Each of a toy glider's two propeller motors hangs under the foam wing. This part joins motor to wing. Datum: the centre of the motor can's front face; distances run aft along the axis.

- Motor: can 7 mm in diameter and 20 mm long, with a front boss 2.6 mm in diameter and 0.5 mm high. It must go in from behind.
- The propeller's hub ends 1.7 mm ahead of the datum.
- Wing: flat underside 6 mm above the axis, with a pocket 12.3 mm wide from 7.9 to 19.6 mm aft, its floor 7.6 mm above the axis.
- A tail cover meets this part at 19.5 mm. Its spigot is 9.24 mm in diameter and 3 mm long, with a slot 2.4 mm wide on top.
- Thrust 0.16 N forward; stall torque 2.5 mN·m.
- The motor sheds 2 W in air of up to 35 °C, in the propeller's slipstream.
- 200,000 a year.

Heat shapes this part more than force does. A closed tube would wrap the can, so I keep a ring only 7.5 mm long at the front and a spine above. Between ring and cover 9.5 mm of can lies open to the slipstream.

It is injection moulded in ABS. The ring's seat is 6.9 mm for the 7 mm can and 5 mm long. A slit below, 1.5 mm wide at the back and wider in front, lets the ring spring open, so the grip depends less on moulding tolerance. A 0.5 mm lip at the front takes the thrust.

A flange of 12 x 11.5 x 1.25 mm on a 2.5 mm web is glued into the wing's pocket. Stall torque puts only 2.5 N·mm on its 12 mm width.

At the rear the spine's 9.3 mm bore takes the cover's spigot, and a 1.9 mm key enters its slot. Only about a quarter of the circle is left there to glue, enough for a guard that carries no thrust.

The model, in FreeCAD:

```python
"""Motor holder. y runs aft from its own front face, 0.5 mm ahead of the can's front face, which is the brief's datum; z is up."""

import math

import FreeCAD as App
import Part
from FreeCAD import Vector

PLASTIC_DRAFT = 0.6
SHUT_DRAFT = 3
MOTOR_D = 7
MOTOR_PRESS, SLIT = 0.1, 1.5  # the slit nose springs onto the can
HOLDER_NOSE_D, HOLDER_WAIST_D, HOLDER_D, HOLDER_CONE, HOLDER_LENGTH = 8.8, 10.9, 11.3, 6, 20
LIP, SEAT_LENGTH, HOLDER_WALL = 0.5, 5, 1
RING_LENGTH, SPINE_Z = 7.5, 2.4  # behind the ring only a spine is left, and the slipstream cools the bare can
FLANGE_WIDTH, FLANGE_LENGTH, FLANGE_THICK, FLANGE_TOP, WEB = 12, 11.5, 1.25, 7.6, 2.5
LEAD_SLOT = 2.4
COVER_BORE = HOLDER_D / 2 - HOLDER_WALL


def drafted_block(width, bottom, top, start, end, draft):
    """Block along y, sized at start; all four sides close in towards end by the draft, or open out if it is negative."""
    inset = abs(end - start) * math.tan(math.radians(draft))
    sections = []
    for y, d in ((start, 0), (end, inset)):
        x, low, high = width / 2 - d, bottom + d, top - d
        sections.append(Part.makePolygon([Vector(-x, y, low), Vector(x, y, low), Vector(x, y, high),
                                          Vector(-x, y, high), Vector(-x, y, low)]))
    return Part.makeLoft(sections, True, True)


def holder_slit():
    return drafted_block(SLIT, -HOLDER_D, 0, RING_LENGTH, -1, -SHUT_DRAFT)


def holder_cutaway():
    """All below the spine, from the ring to the rear end."""
    return drafted_block(HOLDER_D + 3, SPINE_Z - HOLDER_D, SPINE_Z, RING_LENGTH, HOLDER_LENGTH, -SHUT_DRAFT)


seat = (MOTOR_D - MOTOR_PRESS) / 2
points = [(seat - LIP, 0), (HOLDER_NOSE_D / 2, 0), (HOLDER_WAIST_D / 2, HOLDER_CONE), (HOLDER_D / 2, HOLDER_LENGTH),
          (COVER_BORE + 0.3, HOLDER_LENGTH), (COVER_BORE, HOLDER_LENGTH - 0.3),
          (HOLDER_WAIST_D / 2 - HOLDER_WALL, LIP + SEAT_LENGTH + 1.5), (seat, LIP + SEAT_LENGTH), (seat, LIP),
          (seat - LIP, LIP)]
profile = Part.Face(Part.makePolygon([Vector(x, y, 0) for x, y in points + points[:1]]))
holder = profile.revolve(Vector(0, 0, 0), Vector(0, 1, 0), 360)

# glue flange on its web, which ends inside the flange
flange_front = HOLDER_LENGTH - FLANGE_LENGTH
flange = drafted_block(FLANGE_WIDTH, FLANGE_TOP - FLANGE_THICK, FLANGE_TOP, HOLDER_LENGTH, flange_front, PLASTIC_DRAFT)
web = drafted_block(WEB, COVER_BORE + 0.4, FLANGE_TOP - FLANGE_THICK / 2, HOLDER_LENGTH, flange_front, PLASTIC_DRAFT)
# key for the cover's slot
key = drafted_block(LEAD_SLOT - 0.5, COVER_BORE - 0.7, COVER_BORE + 0.7, HOLDER_LENGTH, HOLDER_CONE, -PLASTIC_DRAFT)

holder = holder.fuse(flange.fuse(web).removeSplitter()).removeSplitter()
holder = holder.fuse(key).removeSplitter()
holder = holder.cut(holder_cutaway())
holder = holder.cut(holder_slit())

result = holder.removeSplitter()
Part.show(result)
```
